A copper contact leaf is pressed down by a coil spring under a fixed steel plate, and this pin keeps the spring in line and limits how far the leaf follows a departing contact. Take the leaf's upper face as datum: the leaf is 1.5 mm thick with a 4.2 mm hole, and the plate lies from 26 to 28 mm above with a 6 mm hole. The spring between them has an 8.4 mm bore and presses with 96 N, at 9.6 N/mm. The leaf may drop 2.3 mm and no more, rises about 4 mm as the contact enters, and tilts by up to 3°. Below the leaf, the contact leaves a recess 8 mm wide whose floor is 2.3 mm under the leaf. The pin is fitted from above, outdoors for life, 30,000 a year.

The pin has to hang in the leaf, slide in the plate and stop the drop, so it is a shouldered rivet. Stainless 304 stands the weather and is soft enough to head cold and to spin over after fitting.

The 5 mm shank runs freely in the 6 mm hole and inside the spring. It is 30 mm long: 26 mm of gap, 2 mm of plate and 2 mm of travel before the 8 mm head lands; the tenon's end play adds 0.3 mm. By then the spring has eased to about 74 N, only 6.2 MPa in the 3.9 mm tenon.

The tenon is 1.8 mm long through a 1.5 mm leaf. That 0.3 mm of end play, with 0.3 mm across the hole, lets the pin rock as the leaf tilts. The spun head is 6 mm wide and 0.8 mm high, so it ends 1.1 mm below the leaf and stays clear of the recess floor.

The model, in build123d:

```python
"""Guide rivet."""

from math import cos, radians, sin
from build123d import *

def polar(length, angle, start=(0, 0)):
    return (start[0] + length * cos(radians(angle)), start[1] + length * sin(radians(angle)))


def walk(start, *legs):
    """The corners of a path whose legs are (length, angle)."""
    points = [start]
    for length, angle in legs:
        points.append(polar(length, angle, points[-1]))
    return points


HEAD_FILLET = 0.7
HOOD_T = 2
LEAF_T = 1.5
LEAF_RUN = walk((30, -LEAF_T / 2), (61, -30), (43, 0), (12, 20), (20, 40))  # the leaf's middle line, from where it leaves the plate; the contact runs in on the flatter ramp
LEAF_DROP = LEAF_RUN[0][1] - LEAF_RUN[1][1]
SOCKET_H = 4.5
GUIDE_D = 5
GUIDE_HEAD_D = 8
GUIDE_HEAD_H = 1.5
GUIDE_LIFT = 2
TENON_D = 3.9
TENON_PLAY = 0.3
PEEN_D = 6
PEEN_H = 0.8
SPRING_L = LEAF_DROP - SOCKET_H
GUIDE_L = SPRING_L + HOOD_T + GUIDE_LIFT
UP, DOWN = (Align.CENTER, Align.CENTER, Align.MIN), (Align.CENTER, Align.CENTER, Align.MAX)
peened = True

with BuildPart() as rivet:
    Cylinder(GUIDE_D / 2, GUIDE_L, align=UP)
    with Locations((0, 0, GUIDE_L)):
        Cylinder(GUIDE_HEAD_D / 2, GUIDE_HEAD_H, align=UP)
    fillet(rivet.edges().sort_by(Axis.Z)[-1], HEAD_FILLET)
    Cylinder(TENON_D / 2, LEAF_T + TENON_PLAY, align=DOWN)
    end_d = PEEN_D if peened else TENON_D
    with Locations((0, 0, -LEAF_T - TENON_PLAY)):
        Cylinder(end_d / 2, PEEN_H * (PEEN_D / end_d) ** 2, align=DOWN)

result = rivet.part
```
